- Encloses brake and encoder of a flameproof motor and carries its terminal box. Distances run rearward from the front face; heights from the shaft axis.
- Front: spigot 104 x 20; M6 screws at (±61.5, ±39) and (±39, -61.5). Two 10 x 6 mm screw heads stand proud at (±39, 61.5). Dowel 4 mm at (48, -48).
- Brake 82 across, to 33; shaft end, 14 across, at 52.
- Encoder 56 across, from 58 to 94, two M3 on a 65 circle at 55.
- Lead duct, far side: 28 wide, within radius 48; from 46 to 62, radius 30 to 41. Its plug connector runs on to 84 within the same width and radii.
- Rear cover at 112: spigot 100 x 20, six M4 on a 116 circle.
- Box, centred at 51: floor 62.5 up, lid joint 87 up, lid spigot 78 x 20, four M4 on a 78 square; two M20 x 1.5 bushings at 66.5, 14.5 to each side.
- On the box's floor: power terminal, two M3 at 37, 23.5 to the far side and 7.5 to the near side, 5 mm engaged; signal board's spacers, three M3, at 53, 27.5 to each side, and at 78.5 in the middle, 6 mm engaged; earth pillar, M5 x 8 on a 0.5 mm spring washer, at 36, 21 to the near side, 7.5 mm engaged.
- Earth strap: two M4, 15 apart, on the box's front, 6 mm engaged.
- The three spigots are named by their bores; each is 0.08 mm smaller in diameter, as the flame joint's play, and carries an O-ring.
- 10 bar in both spaces; 1,500 a year.

Tube and terminal box are one A356 casting, which saves a flameproof joint between them. The die draws along the axis, with a slide for the box collar, so the tube tapers at 1.4°. Only joints, seats and holes are machined.

The tube's wall is about 5 mm at the cover's bore, where 10 bar gives 1 x 50 / 5 = 10 MPa. Six ribs outside take the cover's screws beyond the bore, so the holes stay out of the flame joint.

An 8 mm web from 47 to 55 carries the encoder. Its 40 mm hole passes the shaft, and a 16 x 36 mm window passes the duct, so the casting pulls off rearward over both once the encoder is off and the leads are unplugged. The bushing holes open just behind this web.

The box sits over the two upper screw places. Pockets 11 mm wide and 6.5 mm deep clear those heads. A pad on the box's front moves the strap's blind holes outward and keeps 3.1 mm of wall behind them.

CAD program (build123d, mm):

```python
"""Rear housing. The origin is on the shaft axis at the front face; z points forward, so distances rearward are negative, y is up and x points to the far side."""

from functools import cache
from math import atan2, cos, degrees, hypot, radians, sin, tan
from build123d import *

DRAFT = 2                      # gravity die castings
EDGE = 0.5
BLEND_R = 2
SPIGOT_L = 20
RAMP = 0.6
RAMP_ANGLE = 15
PITCH = {3: 0.5, 4: 0.7, 5: 0.8, 6: 1, 8: 1.25, 20: 1.5}
CLEAR = {3: 3.4, 4: 4.5, 5: 5.5, 6: 6.6}
HOUSING_W = 137
FLAT_W = 92
NOTCH_W = 112
CORNER_R = 2
TIE_A = 61.5
TIE_B = 39
TIES = [(sx * a, sy * b) for a, b in ((TIE_A, TIE_B), (TIE_B, TIE_A)) for sy in (-1, 1) for sx in (-1, 1)]
OUTER_TIES, TOP_TIES = TIES[:6], TIES[6:]    # the upper two don't pass this part: their heads lie in its pockets, under the box
DOWEL_D, DOWEL_AT, DOWEL_GRIP = 4, (48, -48), 7
CAST_PROUD = 2
BRAKE_BORE = 104
WINDOW_R, WINDOW_L, WINDOW_W, WINDOW_CORNER = 35.5, 36, 16, 6    # in the web
REAR_L = 112
REAR_FLANGE_T = 10
TUBE_D, TUBE_DRAFT = 115, 1.4
COVER_CIRCLE, CREST_R, FLANK, ROOT_R, LOBES = 116, 7.5, 40, 3, 6
WEB_Z, WEB_T, WEB_HOLE, WEB_PAD_D = -47, 8, 40, 80               # carries the encoder
BRAKE_CAVE_D, COVER_BORE, ENCODER_CAVE_D = 100, 100, 96
HEAD_POCKET_D, HEAD_POCKET_DEPTH = 11, 6.5
COVER_T = 5
COVER_SCREW_L = 14
BLOCK_W, BLOCK_L, BLOCK_TOP, BLOCK_DRAFT = 95, 98, HOUSING_W / 2 + CAST_PROUD, 1
BOX_Z = -51
BOX_D = 88
COLLAR_TOP = 87
EAR_AT, EAR_R, EAR_T, EAR_FLANK, HEEL_X = 39, 5, 5, 12, -22      # the screws stand on a square, so the lid turns in quarters
EARS = [(sx * EAR_AT, sy * EAR_AT) for sx in (-1, 1) for sy in (-1, 1)]
BOX_BORE = 78
BOX_FLOOR = 62.5
PAD_X = 50.5
PAD_W = 26
STRAP_PITCH = 15
STRAP_T = 3
UNDERLAY_T = 0.5
STRAP_H = (BLOCK_TOP + COLLAR_TOP) / 2
BUSHINGS = [(-15.5, 14.5), (-15.5, -14.5)]   # power, signal: both open behind the web
BUSHING_D = 20
BUSHING_L = 12
BUSHING_DEPTH = 24
POWER_AT = (17, 8)
POWER_FEET, POWER_FOOT_T = [(-3, -15.5), (-3, 15.5)], 3
INNER_EARTH = (15, -21)
PILLAR_THREAD = 8
SPACERS = [(-2, -27.5), (-2, 27.5), (-27.5, 0)]
ENCODER_CIRCLE = 65
DOWN = (Align.CENTER, Align.CENTER, Align.MAX)


def polar(r, angle):
    return r * cos(radians(angle)), r * sin(radians(angle))


def circle_of(d, count, start=0):
    return [polar(d / 2, start + 360 * k / count) for k in range(count)]


def lean(height, draft=DRAFT):
    return height * tan(radians(draft))


def chamfered(points):
    """Corners (r, z); a third number chamfers that corner."""
    out = []
    for k, (r, z, *size) in enumerate(points):
        if not size:
            out.append((r, z))
            continue
        for other in (points[k - 1], points[(k + 1) % len(points)]):
            way = Vector(other[0] - r, other[1] - z).normalized() * size[0]
            out.append((r + way.X, z + way.Y))
    return out


def half_section(points, rounds=(), radius=0):
    """The section of a round piece, to be revolved about z; rounds lists the corners that are filleted."""
    with BuildSketch(Plane.XZ) as section:
        with BuildLine():
            Polyline(*chamfered(points), close=True)
        make_face()
        if rounds:
            fillet([section.vertices().sort_by_distance((*corner, 0))[0] for corner in rounds], radius)
    return section.sketch


def ramp(d, mouth, way, angle=RAMP_ANGLE):
    """The mouth of a bore that an O-ring enters."""
    return [(d / 2 + RAMP, mouth), (d / 2, mouth + way * RAMP / lean(1, angle))]


def housing_corners(grow=0):
    half, flat, notch = HOUSING_W / 2 + grow, FLAT_W / 2 + grow, NOTCH_W / 2 + grow / 2
    quarter = [(half, flat), (notch, flat), (flat, notch), (flat, half)]
    return [p for c, s in ((1, 0), (0, 1), (-1, 0), (0, -1)) for p in [(c * x - s * y, s * x + c * y) for x, y in quarter]]


def housing_outline(plane, grow=0):
    """A square with its corners notched for the mounting bolts."""
    with BuildSketch(plane) as outline:
        Polygon(*housing_corners(grow), align=None)
        fillet(outline.vertices(), CORNER_R + grow)
    return outline.sketch


def ribbed_outline(plane, less=0):
    """The rear tube with its six screw ribs."""
    crest = CREST_R - less
    tip = COVER_CIRCLE / 2 + crest / sin(radians(FLANK))
    foot = TUBE_D / 2 - 10
    with BuildSketch(plane) as outline:
        Circle(TUBE_D / 2 - less)
        with PolarLocations(0, LOBES):
            Polygon((tip, 0), (foot, lean(tip - foot, FLANK)), (foot, -lean(tip - foot, FLANK)), align=None)
        corners = outline.vertices().sort_by_distance((0, 0, 0))
        fillet(corners[:2 * LOBES], ROOT_R + less)
        fillet(outline.vertices().sort_by_distance((0, 0, 0))[-LOBES:], crest)
    return outline.sketch


def box_foot(plane, heel, d=BOX_D, pad=False):
    """The box's collar at its foot: round, with a square heel to the rear and two tapered ears in front."""
    with BuildSketch(plane) as foot:
        with Locations(((heel + HEEL_X) / 2, 0)):
            Rectangle(HEEL_X - heel, 2 * (EAR_AT + EAR_R + 0.5))
        fillet(foot.vertices().group_by(Axis.X)[0], EAR_R - 1)
        fillet(foot.vertices().group_by(Axis.X)[-1], 1.5)
        Circle(d / 2)
        for x, y in EARS[2:]:
            root, tip = d / 2 - 6, hypot(x, y) + (EAR_R + 0.3) / sin(radians(EAR_FLANK))
            Polygon((tip, 0), (root, lean(tip - root, EAR_FLANK)), (root, -lean(tip - root, EAR_FLANK)), align=None, rotation=degrees(atan2(y, x)))
        fillet(foot.vertices().group_by(Axis.X)[-1], EAR_R + 0.3)
        if pad:
            with Locations((PAD_X / 2, 0)):
                RectangleRounded(PAD_X, PAD_W, 2)
        fillet([v for v in foot.vertices() if abs(hypot(v.X, v.Y) - d / 2) < 0.01 and abs(v.Y) > 1], 2)
    return foot.sketch


def tapped(d, engaged):
    """The depth to which a blind hole is tapped for a screw that goes in so far."""
    return engaged + 1.5 * PITCH[d] + 0.1


def drilled(d, engaged):
    return tapped(d, engaged) + 1.5 * PITCH[d] + 0.1


def tapped_hole(d, engaged):
    """A blind thread under each location, with the flat-bottomed core hole below it."""
    Cylinder(d / 2, tapped(d, engaged), align=DOWN, mode=Mode.SUBTRACT)
    Cylinder((d - PITCH[d]) / 2, drilled(d, engaged), align=DOWN, mode=Mode.SUBTRACT)


BOX_PLANE = Plane((0, 0, BOX_Z), x_dir=(0, 0, 1), z_dir=(0, 1, 0))      # in the rear housing: x forward, z up
BRAKE_CAVE = [(BRAKE_CAVE_D / 2, 0), (BRAKE_CAVE_D / 2 - lean(-WEB_Z, TUBE_DRAFT), WEB_Z), (WEB_HOLE / 2, WEB_Z)]
ENCODER_CAVE = [(WEB_PAD_D / 2, WEB_Z - WEB_T), (WEB_PAD_D / 2 + 2, WEB_Z - WEB_T + 2), (ENCODER_CAVE_D / 2 - lean(REAR_L + WEB_Z - WEB_T + 2, TUBE_DRAFT), WEB_Z - WEB_T + 2), (ENCODER_CAVE_D / 2, -REAR_L)]
COVER_SCREWS = circle_of(COVER_CIRCLE, LOBES)
ENCODER_SCREWS = circle_of(ENCODER_CIRCLE, 2, 90)
LID_SCREW_L = 14
STRAP_SCREW_L = 10
POWER_SCREW_L = 8
SPACER_THREAD = 6
SPRING_WASHER_T = 0.5
STRAP_GRIP = UNDERLAY_T + STRAP_T + SPRING_WASHER_T
POWER_SCREWS = [(POWER_AT[0] + x, POWER_AT[1] + y) for x, y in POWER_FEET]


def spigot_bore(d, mouth, way, length=SPIGOT_L + EDGE):
    """The section of the room that a spigot enters, with its lead-in."""
    depth = mouth + way * length
    return [(0, mouth), *ramp(d, mouth, way), (d / 2, depth), (0, depth)]


@cache
def rear_skin():
    """Flange, ribbed tube, box base and collar, as the die forms them."""
    with BuildPart() as block:
        with BuildSketch(BOX_PLANE.offset(BLOCK_TOP)):
            narrow = BLOCK_W / 2 - lean(BLOCK_L, BLOCK_DRAFT)
            Polygon((-BOX_Z, -BLOCK_W / 2), (-BOX_Z, BLOCK_W / 2), (-BOX_Z - BLOCK_L, narrow), (-BOX_Z - BLOCK_L, -narrow), align=None)
        extrude(amount=20 - BLOCK_TOP)
        fillet([e for e in block.edges() if e.center().Z < -1 and e.center().Y > 21], 1)
    with BuildPart() as skin:
        extrude(housing_outline(Plane.XY, CAST_PROUD), -REAR_FLANGE_T, taper=DRAFT)
        extrude(ribbed_outline(Plane.XY.offset(-REAR_FLANGE_T)), REAR_FLANGE_T - REAR_L, taper=TUBE_DRAFT)
        fillet([e for e in skin.edges() if abs(e.center().Z + REAR_FLANGE_T) < 0.01 and hypot(*tuple(e @ 0.5)[:2]) < HOUSING_W / 2 - 1], BLEND_R)
        add(block.part)
        extrude(box_foot(BOX_PLANE.offset(BLOCK_TOP), -BOX_Z - BLOCK_L + 1.2, pad=True), COLLAR_TOP - BLOCK_TOP, taper=DRAFT)
    return skin.part


with BuildPart() as housing:
    add(rear_skin())
    revolve(half_section([(0, 0), *BRAKE_CAVE, (WEB_HOLE / 2, WEB_Z - WEB_T), *ENCODER_CAVE, (0, -REAR_L)], [BRAKE_CAVE[1], ENCODER_CAVE[2]], 2), Axis.Z, mode=Mode.SUBTRACT)
    revolve(half_section(spigot_bore(BRAKE_BORE, 0, -1)), Axis.Z, mode=Mode.SUBTRACT)
    revolve(half_section(spigot_bore(COVER_BORE, -REAR_L, 1)), Axis.Z, mode=Mode.SUBTRACT)
    with Locations(*OUTER_TIES):
        Hole(CLEAR[6] / 2, REAR_FLANGE_T + 1)
    with Locations(*TOP_TIES):
        Hole(HEAD_POCKET_D / 2, HEAD_POCKET_DEPTH)
    with Locations(DOWEL_AT):
        Hole(DOWEL_D / 2, DOWEL_GRIP + 1)
    with Locations(*[Plane((x, y, -REAR_L), z_dir=(0, 0, -1)) for x, y in COVER_SCREWS]):
        tapped_hole(4, COVER_SCREW_L - COVER_T)
    with Locations(*[Plane((x, y, WEB_Z - WEB_T), z_dir=(0, 0, -1)) for x, y in ENCODER_SCREWS]):
        Hole(3 / 2, WEB_T + 1)
    with BuildSketch(Plane.XY.offset(WEB_Z)):
        with Locations((WINDOW_R, 0)):
            RectangleRounded(WINDOW_W, WINDOW_L, WINDOW_CORNER)
    extrude(amount=-WEB_T, mode=Mode.SUBTRACT)
    revolve(BOX_PLANE.location * half_section(spigot_bore(BOX_BORE, COLLAR_TOP, -1, COLLAR_TOP - BOX_FLOOR)), Axis(BOX_PLANE.origin, BOX_PLANE.z_dir), mode=Mode.SUBTRACT)
    with Locations(BOX_PLANE.offset(COLLAR_TOP)), Locations(*EARS):
        tapped_hole(4, LID_SCREW_L - EAR_T)
    with Locations(BOX_PLANE.offset(BOX_FLOOR)):
        with Locations(*BUSHINGS):
            Hole(BUSHING_D / 2, tapped(BUSHING_D, BUSHING_L))
            Hole((BUSHING_D - PITCH[BUSHING_D]) / 2, BUSHING_DEPTH)
        with Locations(*POWER_SCREWS):
            tapped_hole(3, POWER_SCREW_L - POWER_FOOT_T)
        with Locations(*SPACERS):
            tapped_hole(3, SPACER_THREAD)
        with Locations(INNER_EARTH):
            tapped_hole(5, PILLAR_THREAD)
    with Locations(*[Plane((y, STRAP_H, BOX_Z + PAD_X - EDGE)) for y in (-STRAP_PITCH / 2, STRAP_PITCH / 2)]):
        tapped_hole(4, STRAP_SCREW_L - STRAP_GRIP)
    with Locations((0, BLOCK_TOP + EDGE, BOX_Z + PAD_X - EDGE)):      # bare seat for the earth strap
        Box(2 * PAD_W, COLLAR_TOP, 2, align=(Align.CENTER, Align.MIN, Align.MIN), mode=Mode.SUBTRACT)

result = housing.part
```
